A narrow upright window closes the end of a small showcase in a shop counter. This rail closes the window's frame; the same piece serves at the top and, turned over, at the bottom.

Depths are measured inwards from the frame's outer face.

- It fits between two posts 78 mm apart, 632 mm high and 18 mm thick.
- The posts' facing edges are rebated 6 mm deep, from 4 mm behind the outer face through to the inner face.
- The pane is 88 mm wide and 4 mm thick, with 1 mm felt round its edges and on both faces. It goes in from inside, and its height is cut to suit.
- A retaining strip 6 mm wide and 8 mm deep follows behind the pane and ends flush with the inner face.
- At least 500 mm of clear glass height must remain between the two rails.
- The lower rail carries the pane, about 5 N.
- Indoor use; 120 a year.

With only 5 N to carry, this rail is shaped by its neighbours. I use oak 18 mm thick, flush with the posts on both faces, planed and rebated in long lengths before it is sawn.

The rebate is 6 mm deep and leaves a 4 mm lip outside, in line with the posts' lips. The glass therefore meets one continuous seat all round. Felt, glass and retaining strip fill the remaining 14 mm.

At each end I cut away the outer 4 mm over 5.8 mm of length. The 14 mm thick tongue that remains slips into the post's own rebate behind its lip and is glued there. The posts need no extra mortise, and the visible joint is a plain butt. The overall length is 89.6 mm, which leaves 0.2 mm at each end for glue.

At 40 mm wide, the two rails leave 552 mm of clear glass. The section is symmetrical end to end, so one piece does for top and bottom.

The part in CadQuery (millimetres):

```python
"""Pane rail. It lies along x, with the edge away from the glass on y = 0.

z = 0 is the middle of its thickness: the frame's outer face is at z = 9, and depths run from there towards -z.
"""

import cadquery as cq

DEPTH = 580
NOSE = 12  # the base frame's moulding stands out so far
CASE_Y = DEPTH / 2 - NOSE
FIT = 0.2
GROOVE = 6
GLASS_LIP = 4
POST_T = 18
POST_W = 40
MIRROR_POST_W = 30
PANE_RAIL = 40
PARTITION_Y = -130
MIRROR_POST_Y = PARTITION_Y - MIRROR_POST_W
SIDE_LIGHT = MIRROR_POST_Y + CASE_Y - POST_W

PANE_RAIL_L, PANE_RAIL_LIP = SIDE_LIGHT + 2 * (GROOVE - FIT), POST_T / 2 - GLASS_LIP
PANE_RAIL_LAPS = [(s * (SIDE_LIGHT + PANE_RAIL_L) / 4, PANE_RAIL / 2) for s in (-1, 1)]

rail = (
    cq.Workplane("YZ")
    .polyline([
        (0, -POST_T / 2),
        (PANE_RAIL - GROOVE, -POST_T / 2),
        (PANE_RAIL - GROOVE, PANE_RAIL_LIP),
        (PANE_RAIL, PANE_RAIL_LIP),
        (PANE_RAIL, POST_T / 2),
        (0, POST_T / 2),
    ])
    .close()
    .extrude(PANE_RAIL_L / 2, both=True)
)

# its ends lie in the posts' rebates
laps = (
    cq.Workplane("XY")
    .workplane(offset=PANE_RAIL_LIP)
    .pushPoints(PANE_RAIL_LAPS)
    .rect((PANE_RAIL_L - SIDE_LIGHT) / 2, PANE_RAIL)
    .extrude(GLASS_LIP)
)

result = rail.cut(laps)
```
